- Visible front of a drawer that carries sample plates. A gloved finger presses it 3 mm inward to release the latch, and pushes the drawer shut, with up to 12 N.
- Datum: x from the middle, z from the bench, depth forward from the bulkhead's front face; mm.
- Tray: top at z 159; front face at depth 46, with M4 clearance holes at x ±50, z 134. A spring pushes the tray outward at x 76.
- Neighbouring edges: door z 166.5, lower panel z 120.5, status bezel x -119, power button x 119.5.
- The whole front bows from depth 62 in the middle to 40 at x ±170.
- The door's face above is hollowed to depth 34 in the middle and meets the bow at about x ±114. No gap may open beneath this hollow.
- The bulkhead must not be touched during the press.
- Wiped with 70% ethanol. Quantity: 1,500 a year.

The press point, the bow and the closed shelf under the door shape this moulding. It is PC-ABS V0 with 2.5 mm walls and 1 degree of draft, about 236 x 44 mm overall. The top's rear edge lies about 0.5 mm below the door.

- **Dimple:** 19 mm across and 2.5 mm deep, at x 81. It shows where to press and lies 5 mm to the side of the spring's line, so a press hardly twists the drawer. The wall follows it inside and stays 2.5 mm thick, which avoids a thin spot.
- **Top:** it runs back under the door's hollow, everywhere at least 10 mm behind that face, so no gap opens. Its middle, 141 mm wide, ends 7 mm from the bulkhead; 4 mm remain after the 3 mm press.
- **Lower rim:** only 9 mm deep.
- **Bosses:** two, 9.5 mm across, cored for M4 inserts and ending on the tray's face.

CAD program (CadQuery, mm):

```python
"""Drawer front. x and z are the brief's; y runs to the rear from 2 mm in front of the bulkhead's front face, so depth = 2 - y."""

import math
import cadquery as cq


def mirrored(half):
    return [*half, *[(-x, y) for x, y in reversed(half)]]


W = 340
H = 488
FOOT_H = 10
FRONT = 60
BOW = 22
CAP_WALL = 2.5
DRAFT = 1
BOW_R = ((W / 2) ** 2 + BOW**2) / (2 * BOW)
EDGE_R = 1
BAND_Z, DRAWER_X = (121, 166), 118.5
BAND_MID = sum(BAND_Z) / 2
DRAWER = (-DRAWER_X, DRAWER_X, *BAND_Z, 5)
DIMPLE_X, DIMPLE_D, DIMPLE_DEEP = 81, 19, 2.5
DIMPLE_R = ((DIMPLE_D / 2) ** 2 + DIMPLE_DEEP**2) / (2 * DIMPLE_DEEP)
DRAWER_TOP = ((120, -70), (120, -41), (71, -26), (70.5, -5))  # half the plan of the drawer front, with its tongue
BOSS_D, INSERT_D, INSERT_L = 9.5, 5, 6  # holes for M4 heat-set inserts, whose knurl stands beyond them
TRAY_Y = (-44, 266)
FRONT_BOSSES = [(-50, 134), (50, 134)]


def bow(inset=0, top=H):
    """All that lies behind the bowed front."""
    return (
        cq.Workplane("XY", origin=(0, BOW_R - FRONT, FOOT_H))
        .circle(BOW_R - inset)
        .extrude(top - FOOT_H)
    )


def facia(patch, inset=0):
    """One patch of the front as a drafted solid, with the edge round its face rounded; with an inset, the room inside it."""
    x0, x1, z0, z1, rim = patch
    return (
        cq.Workplane("XZ", origin=((x0 + x1) / 2, -rim, (z0 + z1) / 2))
        .rect(x1 - x0 - 2 * inset, z1 - z0 - 2 * inset)
        .extrude(FRONT, taper=DRAFT)
        .intersect(bow(inset))
        .faces("<Y")
        .edges()
        .fillet(EDGE_R)
    )


def bosses(wall, end, places, d=BOSS_D, bore=INSERT_D, seat=INSERT_L + 1, core=INSERT_D - 0.4):
    """Cored bosses from the inside of the front to y = end."""

    def pegs(size, amount, taper):
        return (
            cq.Workplane("XZ", origin=(0, end, 0))
            .pushPoints(places)
            .circle(size / 2)
            .extrude(amount, taper=taper)
        )

    return (
        pegs(d, FRONT + end, -0.6)
        .cut(pegs(bore + 0.06, seat, 0.6))
        .cut(pegs(core, FRONT + end, 0.6))
        .intersect(bow(wall))
    )


# the centre of the dimple's sphere
DIMPLE_ANGLE = math.asin(DIMPLE_X / BOW_R)
DIMPLE_REACH = BOW_R + DIMPLE_R - DIMPLE_DEEP
DIMPLE = (
    DIMPLE_REACH * math.sin(DIMPLE_ANGLE),
    BOW_R - FRONT - DIMPLE_REACH * math.cos(DIMPLE_ANGLE),
    BAND_MID,
)

room = bow(9, BAND_MID)  # the lower rim is shallow
hollow = facia(DRAWER, CAP_WALL).cut(
    cq.Workplane("XY", origin=DIMPLE).sphere(DIMPLE_R + CAP_WALL)
)
plan = cq.Workplane("XY").polyline(mirrored(DRAWER_TOP)).close().extrude(H)

front = (
    facia(DRAWER)
    .cut(hollow)
    .intersect(plan)
    .cut(room)
    .cut(cq.Workplane("XY", origin=DIMPLE).sphere(DIMPLE_R))
    .union(bosses(CAP_WALL, TRAY_Y[0], FRONT_BOSSES))
)

result = front
```
